The rod of a robot's gas balancer ends in a cross-piece, and something must keep the two together when the gas is let down for service.
- Datum: the cross-piece's rear flat, which is about 59 mm wide.
- The rod's 22 mm spigot comes through a bore whose mouth is chamfered to 24 mm. It ends 1 mm below the flat.
- The spigot has an M12 thread, 26 mm deep. The screw's head is 18 mm in diameter.
- In service the gas presses the rod against the cross-piece with up to 20.7 kN, which doesn't load this part. It only has to hold the joint closed during handling and at low pressure.
- Dusty hall, no lubrication.
- 300 a year.

The screw's 18 mm head would sit wholly over the 24 mm mouth of the bore, so a thin standard washer would dish into it. This one has to bridge the hole as a plate. I make it 8 mm thick and 39 mm in diameter, which puts a ring 7 mm wide on the flat all round and stays well within its width.

The face is plain. The spigot ends 1 mm below the flat, so the washer bears on the cross-piece alone and the joint really closes.

The hole is 13.5 mm. An M12 x 30 screw passes the washer and the 1 mm gap and has 21 mm of thread in the rod.

It is turned and parted off from C45 bar, with the edges chamfered, and blackened against rust.

The model, in CadQuery:

```python
"""Rod washer."""

import cadquery as cq

CLEAR = {3: 3.4, 4: 4.5, 5: 5.5, 6: 6.6, 8: 9, 10: 11, 12: 13.5, 16: 17.5, 20: 22}

washer = (
    cq.Workplane("XY")
    .circle(19.5)
    .extrude(8)
    .faces(">Z").edges().chamfer(1)
    .faces("<Z").edges().chamfer(0.5)
    .faces(">Z").workplane()
    .hole(CLEAR[12])
)

result = washer
```
